We need a panel that carries one 15-inch bass driver in a subwoofer cabinet, 600 a year. Datum: the middle of its front face, x across, y up.

It fits between two upright walls 409 apart, and between top and bottom 440 apart. Pins 6 across reach 18 into its edges, 9 behind the front face: at y = ±150 from the walls, at x = ±150 from top and bottom.

The driver sits at the middle. It passes an opening of 352, and its flange lies in a recess 394 across and 5 deep. Eight M6 bolts on a 373 circle, the first 22.5 degrees from upright, are tightened from the front to 1.5 N m and undone for repairs. Nobody can reach behind.

The driver weighs 12 kg and thrusts 500 N both ways. The cabinet gets damp.

Opening and recess leave a ring only 21 wide for the bolts. In birch plywood of 18 the seat is 13 thick, enough for a threaded metal insert 10 long. Threads cut in the wood itself would wear out with repairs.

From the front, each bolt hole is 6.6. From behind it is opened to 8.5 for a depth of 10.5, so a flanged M6 insert screws in from the rear and the bolt draws its flange against the wood. Its thread shears π x 10 x 10 = 314 mm², about 2.2 kN at 7 N/mm², while the tightened bolt pulls 1.5/(0.2 x 0.006) = 1.25 kN. The weak spot is the 5.5 of wood between thread and opening, which the bolt circle fixes.

Bolt holes, recess, opening and outline are routed in one set-up, so they stay concentric. Pin holes, 19 deep and clear of the recess, and the insert holes are bored in jigs.

The model, in FreeCAD:

```python
"""Baffle. The front face looks along +z and lies at z = PLY / 2: the origin is the middle of the panel's thickness."""

import math

import FreeCAD as App
import Part
from FreeCAD import Vector

PLY = 18  # as gauged for each batch (17.1 to 18.1): panels and programs follow, the cabinet's outside and its vent's width stay
WIDTH = 975
HEIGHT = 476
INNER_W, INNER_H = WIDTH - 2 * PLY, HEIGHT - 2 * PLY
VENT_W = 85
BAFFLE_W = (INNER_W - VENT_W) / 2 - PLY
OPENING_D = 352
RECESS_D, RECESS_DEPTH = 394, 5
BOLT_HOLE_D, BOLT_CIRCLE_D, BOLTS = 6.6, 373, 8
BOLT_START = 180 / BOLTS
INSERT_L = 10
INSERT_HOLE_D, INSERT_HOLE_DEPTH, DRILL_POINT = 8.5, INSERT_L + 0.5, 118
DOWEL_D = 6
DOWEL_L = 30
DOWEL_IN_FACE = 12
GLUE_ROOM = 1
EDGE_HOLE_DEPTH = DOWEL_L - DOWEL_IN_FACE + GLUE_ROOM
ALONG_BAFFLE = (-150, 150)
ALONG_UPRIGHT = (-150, 150)

baffle = Part.makeBox(BAFFLE_W, INNER_H, PLY, Vector(-BAFFLE_W / 2, -INNER_H / 2, -PLY / 2))
baffle = baffle.cut(Part.makeCylinder(OPENING_D / 2, PLY, Vector(0, 0, -PLY / 2)))
baffle = baffle.cut(Part.makeCylinder(RECESS_D / 2, RECESS_DEPTH, Vector(0, 0, PLY / 2 - RECESS_DEPTH)))

point_l = INSERT_HOLE_D / 2 / math.tan(math.radians(DRILL_POINT / 2))
for i in range(BOLTS):
    angle = math.radians(BOLT_START + i * 360 / BOLTS)
    back = Vector(BOLT_CIRCLE_D / 2 * math.cos(angle), BOLT_CIRCLE_D / 2 * math.sin(angle), -PLY / 2)
    insert_end = back + Vector(0, 0, INSERT_HOLE_DEPTH)
    baffle = baffle.cut(Part.makeCylinder(INSERT_HOLE_D / 2, INSERT_HOLE_DEPTH, back))
    baffle = baffle.cut(Part.makeCone(INSERT_HOLE_D / 2, 0, point_l, insert_end))
    baffle = baffle.cut(Part.makeCylinder(BOLT_HOLE_D / 2, PLY, back))

for way in (-1, 1):
    for y in ALONG_UPRIGHT:
        start = Vector(way * BAFFLE_W / 2, y, 0)
        baffle = baffle.cut(Part.makeCylinder(DOWEL_D / 2, EDGE_HOLE_DEPTH, start, Vector(-way, 0, 0)))
    for x in ALONG_BAFFLE:
        start = Vector(x, way * INNER_H / 2, 0)
        baffle = baffle.cut(Part.makeCylinder(DOWEL_D / 2, EDGE_HOLE_DEPTH, start, Vector(0, -way, 0)))

result = baffle.removeSplitter()
Part.show(result)
```
